Needed: the front half of a toy cat's head, which a child pats, turns and lifts by. Datum: neck axis at the chin; y up, z forward, seam z = 0, mm.
- Rear half: recesses 4.55 across, 0.8 deep, at (±21, 14) and (0, 56.5); 2.2 mm tapping screws come from behind, here and at the mask.
- Neck collar: 15 mm journal with an O-ring 15.8 across, y 0 to 3.9; 21 mm flange above, to y 6.1. Its lug, 5 wide, reaches 13 forward; the head stops at ±30°.
- Visor: 55 wide, y 26 to 52, with a wider flange behind; it must not push out.
- Eye mask: two lugs with front faces at z 16, at (±13, 21).
- Touch foil: 15 x 9 under the crown, y 64.
- Ears: hollow, rooted at (±20.3, 52), leaning out 22°. Each has a window, 23 x 37, which the face fills in its own colour.
- The face shows nose, mouth and whiskers.
- 100,000 a year.

Pats and drops call for a tough shell, so this is ABS, moulded with 1.8 mm walls and parted on the seam.

The visor goes in from behind and cannot be pulled out, because its flange is wider than the opening and bears on the inside of the shell. The opening narrows towards the front by 0.6 mm a side over 35 mm, which is only draft and would not hold the visor by itself.

At the chin, a pad with a half bore of 15.15 mm runs on the journal and squeezes the O-ring by about a fifth, which gives the friction for a head turned by hand. Two ribs at 8.9 mm from the middle meet the lug just past 30°.

Three posts take the closing screws, and two more end at z 16 for the mask. A flat pad under the crown gives the foil an even bed.

The fillings of the ear windows rise from the shell as dished pads, so the second ear colour needs no paint. Mouth and whiskers are raised lines 1.1 mm wide and 0.5 mm high. The nose is raised too.

CAD program (CadQuery, mm):

```python
"""Face shell."""

import math
import cadquery as cq

NECK_RANGE = (-30, 30)
WALL = 1.8
SKIN_DRAFT = 1.5
CORE_DRAFT = 0.6
GAP = 0.15  # round a piece that lies in another
FAR = 40  # past any skin
PILOT_D = 1.8
BOSS_D = 4.4
REGISTER = 0.8
HEAD_ROWS = ((0, 0, 0, 0, 2.2), (0.6, 12, 27, 14, 2.2), (7.5, 32, 36, 25.5, 2.2), (19, 37.3, 36.3, 34, 2.2), (32, 33, 34, 36.5, 2.2), (46, 31, 31.5, 35.5, 2.2),
             (59, 24.5, 26.5, 27, 2.2), (67.3, 9, 12, 12, 2.2), (67.3, 0, 0, 0, 2.2))
MUZZLE = (1.2, 12, 7, 3)  # how far it swells, its half width and half height, and how far it lies below the nose
VISOR_LINE = ((0, 52.4), (11, 51.6), (20, 49), (25.5, 44.5), (27.6, 37), (26.5, 29), (21.5, 25.8), (14, 26.5), (7, 27.4), (0, 27.7))
NOSE_Y, NOSE_FOOT, NOSE_HEIGHT = 23.5, 33.5, 4.8
NOSE_LINE = ((0, 26.6), (3.4, 26.3), (4.9, 24.7), (2.8, 21.7), (0, 20.3))
MOUTH = ((0.3, 21), (3.9, 16.3), (10.4, 18.4))
WHISKERS = (((18, 20.3), (25.4, 23.9), (30.7, 25.9)), ((16.8, 16.1), (23.5, 16.3), (28.6, 16.2)))
LINE_WIDTH, LINE_RELIEF = 1.1, 0.5
MASK_Z = 14.5
EYE_SCREWS = ((-13, 21), (13, 21))
HEAD_SCREWS = ((-21, 14), (21, 14), (0, 56.5))
FOIL = (15, 9)
FOIL_TOP = 63.9
FOIL_TILT = 5
EAR_ROOT, EAR_LEAN, EAR_NOD = (20.3, 52, 1.9), 22, 11.3  # the seam of an ear starts from that of the head, and leans forward
EAR_WINDOW = ((-2, 19, 4), (4, 5, 15), (-7, -10, 4.5), (7.5, -10, 4.5), (-9, 0, 19.8))
EAR_WALL, LEAF_RIM, LEAF_DISH = 1.6, 3.7, 2.2  # the pale leaf in the ear: how far forward its rim and its floor lie
COLLAR_D = 18
COLLAR_JOURNAL = 15
COLLAR_FLANGE = 21
NECK_PAD = 3.8
FLANGE_T = 1.5
COLLAR_TOP = NECK_PAD + 2.3
NECK_LUG = (5, 13)  # width and reach


def lean(height, angle=CORE_DRAFT):
    return abs(height) * math.tan(math.radians(angle))


def post(places, d, root, tip):
    """Bosses or core pins along z: d across at the tip, and drafted toward the root."""
    cone = cq.Solid.makeCone(d / 2 + lean(tip - root), d / 2, abs(tip - root), cq.Vector(0, 0, root), cq.Vector(0, 0, tip - root))
    return cq.Workplane("XY").pushPoints(places).eachpoint(lambda loc: cone.moved(loc), True)


def pilot(places, mouth, floor):
    """The cored holes for tapping screws."""
    return post(places, PILOT_D - 2 * lean(floor - mouth), mouth, floor)


def drafted(outline, root, tip, angle=CORE_DRAFT):
    """The outline at the root, narrowing toward the tip."""
    body = outline.extrude(abs(tip - root), taper=angle)
    return (body if tip > root else body.mirror("XY")).translate((0, 0, root))


def rib(x0, x1, y0, y1, root, tip):
    """A rib or core blade along z with these sizes at its tip."""
    grow = 2 * lean(tip - root)
    outline = cq.Workplane("XY").center((x0 + x1) / 2, (y0 + y1) / 2).rect(abs(x1 - x0) + grow, abs(y1 - y0) + grow)
    return drafted(outline, root, tip)


def belt(circles, inset=0.0):
    """A line that runs anticlockwise round circles (x, y, radius), from one tangent to the next."""
    wheels = [(x, y, r - inset) for x, y, r in circles]
    normals = [math.atan2(yb - ya, xb - xa) - math.acos((ra - rb) / math.hypot(xb - xa, yb - ya))
               for (xa, ya, ra), (xb, yb, rb) in zip(wheels, wheels[1:] + wheels[:1])]
    line = cq.Workplane("XY")
    for k, (x, y, r) in enumerate(wheels):
        turn = (normals[k] - normals[k - 1]) % math.tau
        start, middle, end = [(x + r * math.cos(a), y + r * math.sin(a)) for a in (normals[k - 1], normals[k - 1] + turn / 2, normals[k])]
        line = line.lineTo(*start) if k else line.moveTo(*start)
        line = line.threePointArc(middle, end)
    return line.close()


def mirrored_line(half):
    """A smooth closed line that is the same on both sides of x = 0."""
    points = [*half[::-1], *((-x, y) for x, y in half[1:-1])]
    return cq.Wire.assembleEdges([cq.Edge.makeSpline([cq.Vector(x, y, 0) for x, y in points], periodic=True)])


def stroke(points, width):
    """A bar of some width along the arc through three points."""
    points = [cq.Vector(x, y, 0) for x, y in points]
    arc = cq.Edge.makeThreePointArc(*points)
    centre, radius = arc.arcCenter(), arc.radius()
    outer, inner = [[centre + (p - centre) * (1 + way * width / 2 / radius) for p in points] for way in (1, -1)]
    start = points[0] - arc.tangentAt(0) * (width / 2)
    end = points[2] + arc.tangentAt(1) * (width / 2)
    return (
        cq.Workplane("XY", origin=(0, 0, 8))
        .moveTo(outer[0].x, outer[0].y)
        .threePointArc(outer[1].toTuple()[:2], outer[2].toTuple()[:2])
        .threePointArc(end.toTuple()[:2], inner[2].toTuple()[:2])
        .threePointArc(inner[1].toTuple()[:2], inner[0].toTuple()[:2])
        .threePointArc(start.toTuple()[:2], outer[0].toTuple()[:2])
        .close()
        .extrude(FAR - 8)
    )


def both(body):
    """The body on the left side, and its mirror image on the right."""
    return body.mirror("YZ", union=True)


def faired(rows):
    """The smooth run of rows that the guide rows span."""
    for _ in range(5):
        cut = [tuple(a + (b - a) * t for a, b in zip(p, q)) for p, q in zip(rows, rows[1:]) for t in (0.25, 0.75)]
        rows = [rows[0], *cut[1:-1], rows[-1]]
    return rows


def egg(rows, centre=(0, 0, 0)):
    """A body with these rows along y, as its reach from the centre in any direction, less an inset."""
    table = faired(rows)
    places = [row[0] for row in table]

    def holds(x, y, z):
        if not places[0] < y < places[-1]:
            return False
        low, high = 0, len(places) - 1
        while high - low > 1:
            k = (low + high) // 2
            low, high = (low, k) if places[k] > y else (k, high)
        t = (y - places[low]) / (places[high] - places[low])
        _, width, plus, minus, full = (a + (b - a) * t for a, b in zip(table[low], table[high]))
        return abs(x / width) ** full + abs(z / (plus if z > 0 else minus)) ** full < 1

    def skin(way):
        near, far = 0, 90
        for _ in range(22):
            middle = (near + far) / 2
            near, far = (middle, far) if holds(*(c + w * middle for c, w in zip(centre, way.toTuple()))) else (near, middle)
        return near

    def reach(way, inset):
        length, step = skin(way), 0.02
        if not inset:
            return length
        across = way.cross(cq.Vector(0.3, 0.5, 0.8)).normalized() * step
        slopes = [(skin((way + aside).normalized()) - skin((way - aside).normalized())) / (2 * step * length) for aside in (across, way.cross(across))]
        return length - inset * min(math.hypot(1, *slopes), 3.5)
    return reach


def dome(reach, centre, inset, rings=16, spokes=48):
    """The front half of a body, lofted through rings, and leaning in from the seam for draft."""
    def spot(rise, turn):
        way = cq.Vector(math.sin(turn) * math.cos(rise), math.cos(turn) * math.cos(rise), math.sin(rise))
        return cq.Vector(*centre) + way * (reach(way, inset) * (1 - lean(math.sin(rise), SKIN_DRAFT) * math.cos(rise) ** 8))

    loops = [[spot(math.radians(88.8) * i / rings, math.tau * k / spokes) for k in range(spokes)] for i in range(rings + 1)]
    tip = loops[-1]
    middle = sum(tip, cq.Vector(0, 0, 0)) * (1 / spokes)
    normal = (tip[0] - tip[spokes // 2]).cross(tip[spokes // 4] - tip[-spokes // 4]).normalized()
    loops[-1] = [point - normal * (point - middle).dot(normal) for point in tip]
    parameters = [float(k) for k in range(spokes + 1)]
    return cq.Workplane(obj=cq.Solid.makeLoft(
        [cq.Wire.assembleEdges([cq.Edge.makeSpline(loop, periodic=True, parameters=parameters)]) for loop in loops]))


def cushion(line, crown, height, full, count=12):
    """A pad inside the line that rolls over from its edge to the crown; fullness 2 is round, 4 nearly square."""
    sections = []
    centred = line.translate(cq.Vector(-crown[0], -crown[1], 0))
    for k in range(count + 1):
        c, s = math.cos(math.radians(87 * k / count)), math.sin(math.radians(87 * k / count))
        swell = (c ** full + s ** full) ** (-1 / full)
        size = c * swell * (1 - lean(s * swell, SKIN_DRAFT))
        sections.append(centred.scale(size).translate(cq.Vector(*crown, height * s * swell)))
    return cq.Workplane(obj=cq.Solid.makeLoft(sections))


brow_reach = egg(HEAD_ROWS, (0, NOSE_Y, 0))


def face_reach(way, inset):
    swell, width, height, drop = MUZZLE
    spot = way * HEAD_ROWS[3][2]
    return brow_reach(way, inset) + swell * math.exp(-(spot.x / width) ** 2 - ((spot.y + drop) / height) ** 2) * way.z ** 2


def head_skin(inset=0.0):
    """The face."""
    return dome(face_reach, (0, NOSE_Y, 0), inset, 18, 56)


def ear_leaf(inset):
    """The pale, dished middle of the left ear, which stands on the face shell."""
    def tilt(body):
        return body.rotate((0, 0, 0), (1, 0, 0), EAR_NOD).translate((0, 0, EAR_ROOT[2]))

    front = LEAF_DISH - inset if inset else LEAF_RIM
    leaf = drafted(belt(EAR_WINDOW, GAP / 2 + inset), 0, 14)
    leaf = leaf.cut(tilt(cq.Workplane("XY", origin=(0, 0, front)).box(2 * FAR, 2 * FAR, FAR, centered=(True, True, False))))
    if not inset:
        leaf = leaf.cut(tilt(drafted(belt(EAR_WINDOW, 0.9), LEAF_RIM + 0.2, LEAF_DISH, 35)))
    return leaf.rotate((0, 0, 0), (0, 0, 1), -EAR_LEAN).translate((EAR_ROOT[0], EAR_ROOT[1], 0))


def visor_window():
    """Narrows toward the front, so that the visor goes in from behind."""
    half_width, top, bottom = max(x for x, _ in VISOR_LINE), VISOR_LINE[0][1], min(y for _, y in VISOR_LINE)
    middle = (top + bottom) / 2

    def line(less):
        return mirrored_line([(x * (1 - less / half_width), middle + (y - middle) * (1 - less / (top - middle))) for x, y in VISOR_LINE])

    return cq.Workplane(obj=cq.Solid.makeLoft([line(less).translate(cq.Vector(0, 0, z)) for z, less in ((5, -0.3), (FAR, 0.3))], True))


def face_outside():
    lines = stroke(MOUTH, LINE_WIDTH)
    for points in WHISKERS:
        lines = lines.union(stroke(points, LINE_WIDTH))
    nose = cushion(mirrored_line(NOSE_LINE), (0, NOSE_Y + 0.7), NOSE_HEIGHT, 2.8).translate((0, 0, NOSE_FOOT))
    neck_boss = (
        cq.Workplane("XY")
        .polyline([(0, -0.1), (COLLAR_D / 2 + 0.5, 0.15), (COLLAR_D / 2 + 1.3, 1.6), (0, 1.6)])
        .close()
        .revolve(180, (0, 0, 0), (0, -1, 0))
    )
    # the ends of the bosses, past the seam
    ends = cq.Workplane("XY", origin=(0, 0, -REGISTER)).pushPoints(HEAD_SCREWS).circle(BOSS_D / 2).extrude(REGISTER + 0.5)
    return (
        head_skin()
        .union(head_skin(-LINE_RELIEF).intersect(both(lines)))
        .union(nose)
        .union(both(ear_leaf(0)))
        .union(neck_boss)
        .union(ends)
    )


def face_inside():
    # the pad that runs on the collar, and its half bore
    seat = rib(-COLLAR_FLANGE / 2 - 1.5, COLLAR_FLANGE / 2 + 1.5, -5, NECK_PAD - 0.15, FAR, 0)
    bore = cq.Workplane("XZ", origin=(0, -1, 0)).circle((COLLAR_JOURNAL + 0.15) / 2).extrude(-(NECK_PAD + 2))
    turn = math.radians(NECK_RANGE[1])
    stop = NECK_LUG[0] / 2 * math.cos(turn) + NECK_LUG[1] * math.sin(turn) + 0.2
    foil_pad = (
        rib(-FOIL[0] / 2 - 0.5, FOIL[0] / 2 + 0.5, -1, 3, 22, -3)
        .intersect(cq.Workplane("XY").box(2 * FAR, FAR, 2 * FAR, centered=(True, False, True)))
        .rotate((0, 0, 0), (1, 0, 0), FOIL_TILT)
        .translate((0, FOIL_TOP, 0))
    )
    return (
        head_skin(WALL)
        .union(visor_window())
        .union(both(ear_leaf(EAR_WALL)))
        .union(post([(0, NOSE_Y + 0.4)], 2.6, NOSE_FOOT - 2, NOSE_FOOT + 2.4))
        .cut(seat)
        .cut(both(rib(stop, stop + 2, 0, COLLAR_TOP, FAR, COLLAR_FLANGE / 2 - 2.2)))  # stops of the neck
        .union(bore)
        .cut(foil_pad)
        .cut(post(HEAD_SCREWS, BOSS_D, FAR, 0))
        .cut(post(EYE_SCREWS, BOSS_D, FAR, MASK_Z + FLANGE_T))
        .union(pilot(HEAD_SCREWS, -REGISTER - 0.5, 19))
        .union(pilot(EYE_SCREWS, MASK_Z + 1, 31))
    )


result = face_outside().cut(face_inside())
```
